Upright ribs form the cage of a 2.4 kg indoor drone that bumps walls at 1 m/s, and this is the plain one, six to a drone and 240 a year. Give radii from the drone's axis and heights from the guard's top face. The guard's rim is 21 mm deep; each rib bears on a seat at radius 211.6, the rotor opening's edge lies at 199.6, and a cross screw into a bonded foot sits at radius 211.75, height −26.5. At the top, a ring takes a 2.2 mm screw at radius 43, height 129, in a 3.2 mm slot. At the bottom, a 3 mm ring spans radius 99.7 to 106.3 from height −119, slotted inward to 103.4, with an M3 cross screw at radius 103, height −107.5. A lidar in the middle looks out past the ribs.

Seen from the lidar, only thickness hides anything, so the rib is a flat plate set edge-on: 3 mm of phenolic laminate, routed in one set-up. Its strength comes from depth, 8.5 mm along most of its length and 6.5 mm near the top ring, where it bends least.

Two jaws take the guard. Their gap is 21.6 mm, which leaves room for the guard's glue lines, and they stop at radius 203.5, short of the rotor opening. The notch would leave 4.4 mm of plate behind it, so I swell the back to radius 219. That leaves 7.4 mm at the notch's middle and 6.8 mm at its ends, where it is still about 2.4 times as strong in bending, and the middle is where a wall met squarely touches the rib, straight in line with the seat.

A fork at the foot slides over the lower ring, with an eye above it for the cross screw. Inside corners are 1.5 mm, and the jaws' corners are relieved, so that the cutter leaves nothing to hold the rib off its seat.

The part in OpenSCAD (millimetres):

```openscad
// Rib.

$fn = 96;

M3_HOLE = 3.2;
TAPPING_HOLE = 2.5;
ROUTED_R = 1.5; // inside corners of routed plates
SKIN = 1.5;
CORE = 18;
GUARD_T = 2 * SKIN + CORE; // the blades run within this depth
RIB_T = 3;
RIB_DEPTH = 8.5;
RIB_SPINE = 211.75; // radius of the rib's middle line at the guard
RIB_HEAD = [44.5, 129]; // radius, height
RIB_HEEL = [RIB_SPINE, -46];
RIB_TOE = [110, -116.5];
RIB_KNEE = [RIB_SPINE, 44];
RIB_BOW = 500;
LEG_BOW = 300;
KNEE_R = 10;
BOW_TAPER = 2;
JAW_TIP = 203.5;
RIB_SEAT = 211.6;
BELLY_R = 219; // the rib is deeper behind its notch
BELLY_HALF = 29;
JAW = 4;
JAW_PLAY = 0.6; // room for the guard's two glue lines
FORK_PLAY = 0.3; // room for the sheets' tolerance
RIB_SCREW_Z = -GUARD_T - 5.5;
RING_SCREW_R = 43;
LOW_RING_R = 103;
LOW_RING_Z = -119;
LOW_RING_T = 3;
LOW_RING_SEAT = 105;
TOE_SCREW_H = 8.5;
TOE_SCREW = [LOW_RING_R, LOW_RING_Z + LOW_RING_T + TOE_SCREW_H];

JAW_CHAMFER = 0.8;
eps = 0.01;

jaw_h = GUARD_T + JAW_PLAY;
jaw_z = (JAW_PLAY - GUARD_T) / 2;
fork_h = LOW_RING_T + FORK_PLAY;
fork_z = LOW_RING_Z + (LOW_RING_T - FORK_PLAY) / 2;

function polar(c, r, a) = c + r * [cos(a), sin(a)];
function angle(c, p) = atan2(p[1] - c[1], p[0] - c[0]);
function arc(c, r, a, b, n = 64) = [for (i = [0:n]) polar(c, r, a + (b - a) * i / n)];

// clockwise arc of radius r from p to q
function arc_centre(p, q, r) =
    let (d = q - p, l = norm(d))
    (p + q) / 2 + [d[1], -d[0]] / l * sqrt(r * r - l * l / 4);
function radius_arc(p, q, r) =
    let (c = arc_centre(p, q, r))
    arc(c, r, angle(c, p), angle(c, q));

// centres of the bow, the leg and the rounded corners between them and the spine
bow_c = arc_centre(RIB_HEAD, RIB_KNEE, RIB_BOW);
leg_c = arc_centre(RIB_HEEL, RIB_TOE, LEG_BOW);
corner_x = RIB_SPINE - KNEE_R;
knee_c = [corner_x, bow_c[1] + sqrt(pow(RIB_BOW - KNEE_R, 2) - pow(corner_x - bow_c[0], 2))];
heel_c = [corner_x, leg_c[1] - sqrt(pow(LEG_BOW - KNEE_R, 2) - pow(corner_x - leg_c[0], 2))];

// the middle line, moved outward by side
function middle(side) =
    let (knee_a = angle(bow_c, knee_c), heel_a = angle(leg_c, heel_c))
    concat(
        arc(bow_c, RIB_BOW + side, angle(bow_c, RIB_HEAD), knee_a),
        arc(knee_c, KNEE_R + side, knee_a, 0),
        arc(heel_c, KNEE_R + side, 0, heel_a),
        arc(leg_c, LEG_BOW + side, heel_a, angle(leg_c, RIB_TOE))
    );

function reversed(points) = [for (i = [len(points) - 1:-1:0]) points[i]];

// a point under the bow, at a fraction of its length
function under(along, depth) =
    let (a = angle(bow_c, RIB_HEAD), b = angle(bow_c, RIB_KNEE))
    polar(bow_c, RIB_BOW - RIB_DEPTH / 2 - depth, a + (b - a) * along);

module rounded_rectangle(size, r) {
    offset(r = r)
        square([size[0] - 2 * r, size[1] - 2 * r], center = true);
}

module band() {
    polygon(concat(middle(RIB_DEPTH / 2), reversed(middle(-RIB_DEPTH / 2))));
    for (end = [RIB_HEAD, RIB_TOE])
        translate(end)
            circle(RIB_DEPTH / 2);
}

module outline() {
    difference() {
        band();
        // the bow is shallower toward its head, where it bends least
        polygon(concat(
            radius_arc(under(0.08, -BOW_TAPER), under(0.9, 0.1), RIB_BOW),
            [under(0.5, RIB_DEPTH), under(0.03, 1)]
        ));
    }

    // jaws above and below the guard
    translate([JAW_TIP + JAW, jaw_z])
        rounded_rectangle([2 * JAW, jaw_h + 2 * JAW], 1);

    belly_x = RIB_SPINE + 3;
    belly_rise = BELLY_R - belly_x;
    polygon(radius_arc(
        [belly_x, jaw_z + BELLY_HALF],
        [belly_x, jaw_z - BELLY_HALF],
        (BELLY_HALF * BELLY_HALF + belly_rise * belly_rise) / (2 * belly_rise)
    ));

    // fork for the lower ring, and an eye over it
    translate([LOW_RING_SEAT + 1, fork_z])
        rounded_rectangle([14, LOW_RING_T + 2 * JAW], 1.5);
    translate(TOE_SCREW) {
        circle(JAW);
        translate([-JAW, -TOE_SCREW_H])
            square([2 * JAW, TOE_SCREW_H]);
    }
}

module guard_notch() {
    translate([RIB_SEAT - 4 * JAW, jaw_z - jaw_h / 2])
        square([4 * JAW, jaw_h]);

    // chamfered mouth
    translate([JAW_TIP, jaw_z])
        polygon([
            [-1, -jaw_h / 2 - JAW_CHAMFER - 1],
            [JAW_CHAMFER, -jaw_h / 2],
            [JAW_CHAMFER + eps, 0],
            [JAW_CHAMFER, jaw_h / 2],
            [-1, jaw_h / 2 + JAW_CHAMFER + 1]
        ]);

    // reliefs for the cutter
    for (side = [-1, 1])
        translate([RIB_SEAT - ROUTED_R, jaw_z + side * jaw_h / 2])
            circle(ROUTED_R);
}

module ring_slot() {
    hull()
        for (x = [LOW_RING_SEAT - 10, LOW_RING_SEAT])
            translate([x, fork_z])
                circle(fork_h / 2);
}

linear_extrude(RIB_T)
    difference() {
        offset(r = -ROUTED_R)
            offset(delta = ROUTED_R)
                outline();

        guard_notch();
        ring_slot();

        for (at = [[RIB_SPINE, RIB_SCREW_Z], TOE_SCREW])
            translate(at)
                circle(M3_HOLE / 2);
        translate([RING_SCREW_R, RIB_HEAD[1]])
            circle(TAPPING_HOLE / 2);
    }
```
